Design the blade of a ratchet pruner, including the ratchet's teeth in its tang. It should cut 20 mm green wood in five squeezes at most.

Take the blade's bolt as datum, X rearward, Y up, blade shut, in mm. The bolt is 6 mm, and guides either side of it stand 3.2 apart. The edge closes on a bed of radius 41.2 about (-39.9, 21), reaching forward to X -65.8.

The drive is a 3.5 mm pin, carried by a link on both sides of the tang. Shut, it sits at (27.1, -3.6) and pushes at 42.5° above rearward with 2.0 kN; elsewhere in the stroke the thrust reaches 2.9 kN. As the lever opens, the pin can move back 11.5 along the tang. A spring presses it upward into whatever it should catch.

The casting's roof over the tang passes (20, 14.8), (30, 8.7), (42, 1.6) and (49, 0). Sap and rain; 100,000 a year, for a cheap tool.

Edge and teeth both need hardness, and the price is low, so this is 3 mm O1 tool steel, blanked and then hardened to about 54 HRC. It is coated against sap and honed last.

The ratchet is a window in the tang, tilted 10° down to the rear. Its lower side is smooth; its upper side has four notches, 3.5 mm apart and 1.1 mm deep, for four bites. Each has a steep rear flank that takes the thrust and a ramp in front, which lets the pin click forward. The foremost ramp is flatter, 30° against 40°, to ease the stress at the window's end. Behind the last notch 1 mm is left over, so the pin never ends the opening. The window is at least 3.7 mm high, more than the strip's thickness, so it can be pierced.

On the flank the pin bears 2900 / (3.5 x 3) = 276 MPa.

A wide 4° grind thins each face, and 20° a side makes the edge. The heel is rounded to 8 mm radius.

The model, in CadQuery:

```python
"""Blade."""

import math

import cadquery as cq

BLADE_AT = cq.Vector(8.6, 25.5)
LINK_AT = cq.Vector(20.2, 7.7)
MAIN_D = 6
PAWL_D = 3.6
LOOSE_PLAY = 0.1
BLADE_T = 3
EDGE_CENTRE, EDGE_R, EDGE_TIP, EDGE_HEEL = cq.Vector(-39.9, 21), 41.2, -126.5, -45
EDGE_ANGLE, GRIND_ANGLE, EDGE_LAND = 20, 4, 0.04  # on each face
HEEL_R, HONE_HEEL = 8, -50  # the honed edge ends before the rounded heel
BEVELS = [(cq.Vector(-42.9, 22.2), 50, -44, GRIND_ANGLE),  # the arc's centre, radius and heel; the bevel's angle
          (EDGE_CENTRE, EDGE_R, HONE_HEEL, EDGE_ANGLE)]
BLADE_NOSE = [(-59.5, -8.1), (-53.1, -5.1)]
TANG = [(1, -8.9, 20), (46.2, -13, 2.5), (50.4, -8, 4), (46.4, -1.1, 4), (36.4, 1.8, 12), (23.4, 10.5, 12),
        (-3.8, 14.9, 9)]  # x, y, corner radius
LINK_LENGTH, LINK_ANGLE = 21, 42.5  # from the link pivot to the pawl pin
NOTCHES, NOTCH_PITCH, NOTCH_D, NOTCH_DEPTH, WINDOW_ANGLE = 4, 3.5, 3.7, 1.1, -10
RAMP_ANGLE, FRONT_RAMP_ANGLE = 40, 30  # the flatter one spreads the stress at the window's front
OVERRUN = 1  # behind the last notch, so that the handle's stop and not the pawl pin ends the opening
FRONT_RUN = round(NOTCH_DEPTH / math.tan(math.radians(FRONT_RAMP_ANGLE)), 1)
NOTCH_RUN = (NOTCHES - 1) * NOTCH_PITCH


def slope(angle):
    return math.tan(math.radians(angle))


def polar(length, angle):
    return cq.Vector(length * math.cos(math.radians(angle)), length * math.sin(math.radians(angle)))


PAWL_AT = LINK_AT + polar(LINK_LENGTH, LINK_ANGLE)


def round_corners(face, corners):
    for x, y, radius in corners:
        corner = min(face.Vertices(), key=lambda v: (v.Center() - cq.Vector(x, y)).Length)
        face = face.fillet2D(radius, [corner])
    return face


def blade_outline():
    tip, belly, heel = (EDGE_CENTRE + polar(EDGE_R, angle) for angle in (EDGE_TIP, -90, EDGE_HEEL))
    outline = (
        cq.Workplane("XY")
        .moveTo(tip.x, tip.y)
        .threePointArc((belly.x, belly.y), (heel.x, heel.y))
        .polyline([(x, y) for x, y, _ in TANG] + [BLADE_NOSE[-1]], includeCurrent=True)
        .threePointArc(BLADE_NOSE[0], (tip.x, tip.y))
        .close()
    )
    return round_corners(cq.Face.makeFromWires(outline.val(), []), [(heel.x, heel.y, HEEL_R), *TANG])


def ratchet_window(d=NOTCH_D):
    """A slot with notches in its upper side; each has a ramp in front and a steep flank behind."""
    run = NOTCH_RUN + OVERRUN
    window = cq.Sketch().push([((run - FRONT_RUN) / 2, -NOTCH_DEPTH)]).slot(run + FRONT_RUN, d)
    for k in range(NOTCHES):
        ramp = round(NOTCH_DEPTH / slope(RAMP_ANGLE if k else FRONT_RAMP_ANGLE), 1)
        window = (
            window.reset()
            .push([(k * NOTCH_PITCH - ramp / 2, -NOTCH_DEPTH / 2)])
            .slot(math.hypot(ramp, NOTCH_DEPTH), d, math.degrees(math.atan2(NOTCH_DEPTH, ramp)))
        )
    seated = polar((NOTCH_D - PAWL_D + LOOSE_PLAY) / 2, LINK_ANGLE)  # the pin bears on the front notch's flank
    return (
        cq.Workplane("XY", origin=(PAWL_AT - seated - BLADE_AT).toTuple())
        .transformed(rotate=(0, 0, WINDOW_ANGLE))
        .placeSketch(window.reset().clean())
        .extrude(BLADE_T)
    )


blade = (
    cq.Workplane(obj=blade_outline())
    .extrude(BLADE_T / 2)
    .cut(ratchet_window())
    .cut(cq.Workplane("XY").circle(MAIN_D / 2).extrude(BLADE_T))
)

# The wide grind, which ends in a plunge line, and the honed edge
for centre, radius, heel, angle in BEVELS:
    low = (radius + 1, EDGE_LAND / 2 - slope(angle))
    high = (radius - 0.6 * BLADE_T / slope(angle), EDGE_LAND / 2 + 0.6 * BLADE_T)
    bevel = (
        cq.Workplane(cq.Plane(origin=centre, xDir=polar(1, heel - 90), normal=polar(1, heel - 180)))
        .polyline([high, low, (low[0], high[1])])
        .close()
        .revolve(90, (0, 0, 0), (0, 1, 0))
    )
    blade = blade.cut(bevel)

result = blade.mirror("XY", union=True)
```
